- Purpose: covers the inside of a stage light round its 18 lenses, and holds a sponge sheet down on their rims.
- Datum: centre of the light, x to the right.
- Lenses: 36 mm across. Six centres at radius 41 and six at 82, all at 30° + 60° steps; six at radius 71, at 60° steps from 0°. Their faces lie 1.5 mm in front of the spacers that carry this part.
- Spacers: M4 threads at the centre and at (±71, ±65.5).
- The sponge pushes forwards with 63 N in all.
- Seen through a clear opening of 207 mm; the housing's bore here is 210.7 mm.
- Must look black and stand 100 °C beside the lamps.
- 10,000 a year.

A flat sheet does the whole job. At 1.5 mm thick its front lies flush with the lens faces. The outside is 209 mm: wider than the 207 mm opening, so no edge shows from straight ahead, and still 0.8 mm clear of the housing all round.

The lens holes are 36.8 mm, which gives each lens 0.4 mm all round before paint. At the 41 mm pitch that leaves webs of 4.2 mm. They are wider than the sheet is thick, so they survive punching. The five screw holes are 4.5 mm; the one in the centre keeps the sponge from bowing the middle forwards.

Aluminium 5052 stands the heat and doesn't rust. A compound die pierces all 23 holes and blanks the edge in one stroke, so the holes keep their places relative to each other. Black powder coat follows.

The model, in OpenSCAD:

```openscad
// Mask.

$fn = 96;

function polar(r, angle) = [r * cos(angle), r * sin(angle)];

function corners(w, h, y = 0) = [for (j = [1, -1], i = [1, -1]) [i * w / 2, y + j * h / 2]];

CLEAR = [[3, 3.4], [4, 4.5], [8, 8.5]];
LENS_D = 36;
LENS_PITCH = 41;
STRING = [[1, 0], [sqrt(3), -30], [2, 0], [sqrt(3), 30], [2, 60], [1, 60]];  // a third of the honeycomb, in pitches and degrees
LEDS = [for (start = [90, 210, 330], p = STRING) polar(p[0] * LENS_PITCH, p[1] + start)];
MASK_HOLE_D = LENS_D + 0.8;
MASK_SCREWS = concat([[0, 0]], corners(142, 131));
MASK_D = 209;
MASK_T = 1.5;
thickness = MASK_T;
lens_hole_d = MASK_HOLE_D;
screw_hole_d = lookup(4, CLEAR);

module holes(points, d) {
    for (p = points)
        translate(p) circle(d = d);
}

linear_extrude(thickness)
    difference() {
        circle(d = MASK_D, $fn = 360);
        holes(LEDS, lens_hole_d);
        holes(MASK_SCREWS, screw_hole_d);
    }
```
